Inside a robot's geared wheel motor, one piece joins the spinning rotor, its brake disc and the sun gear, and runs on a fixed axle. Distances are from its inboard end. Two bearings, 30 mm outside and 7 mm wide each, fill 0 to 14 mm. A brake disc 4 mm thick sits at 2 to 6 mm; its bore is 38.1 mm with two flats 35.1 mm apart, and the brake round it leaves 42 mm up to 8 mm. The rotor's disc, with a 38 mm bore and four M4 threads on a 48 mm circle, lies at 9 to 15 mm. From 21.5 mm on, a partition leaves a 38 mm bore, and its lip seal for a 35 mm shaft runs at 23 to 27 mm. The sun gear's 26.06 mm shank reaches in from 28 to 15 mm. Torque is 5.9 Nm, 12 Nm at peak, at 955 rpm; the brake holds 5 Nm. 240 a year.

Everything here must run true to one axis, so the seats for bearings, rotor disc and sun gear are turned in one chucking, from C45 bar.

The bearing seat is 29.98 mm, a light press on the 30 mm rings. Beyond it the bore steps down to 26 mm, which grips the sun's shank by 0.06 mm. Outside, a 37.96 mm seat centres the rotor disc against a flange 58 mm across and 3 mm thick. Four M4 screws pass through the flange into the disc. The flange ends at 18 mm, which leaves 3.5 mm before the partition for the screws' heads.

Past the flange the neck is 35 mm, the seal's running surface, with a 4.5 mm wall round the pressed shank.

Two milled flats, 35 mm apart, drive the brake disc and let it slide. They stop at 8 mm, so the rotor disc's seat stays round, and they leave 2.5 mm of wall over the bearings.

CAD program (CadQuery, mm):

```python
"""Rotor hub. Its inboard end is at z = 40, and z runs outboard."""

import cadquery as cq

CLEAR = {3: 3.4, 4: 4.5, 5: 5.5, 6: 6.6, 8: 9}
GEAR_FROM = 69
HUB_FLATS, HUB_FLATS_TO = 35, 48

edge = 0.5
top = GEAR_FROM - 1
barrel, flange, spigot = 37.96 / 2, 58 / 2, 35 / 2
seat, bore = 29.98 / 2, 26 / 2

# Half section (r, z), its outer corners chamfered
section = [
    (seat + edge, 40),
    (barrel - edge, 40),
    (barrel, 40 + edge),
    (barrel, 55),
    (flange - edge, 55),
    (flange, 55 + edge),
    (flange, 58 - edge),
    (flange - edge, 58),
    (spigot, 58),
    (spigot, top - edge),
    (spigot - edge, top),
    (bore + edge, top),
    (bore, top - edge),
    (bore, 54 + edge),
    (bore + edge, 54),
    (seat, 54),
    (seat, 40 + edge),
]

# these drive the brake disc
flats = (
    cq.Workplane("XY")
    .rarray(1, HUB_FLATS + 10, 1, 2)
    .box(40, 10, HUB_FLATS_TO, centered=(True, True, False))
)

hub = (
    cq.Workplane("XZ")
    .polyline(section)
    .close()
    .revolve(360, (0, 0), (0, 1))
    .cut(flats)
    .copyWorkplane(cq.Workplane("XY", origin=(0, 0, 58)))
    .polarArray(24, 45, 360, 4)
    .hole(CLEAR[4], 4)
)

result = hub
```
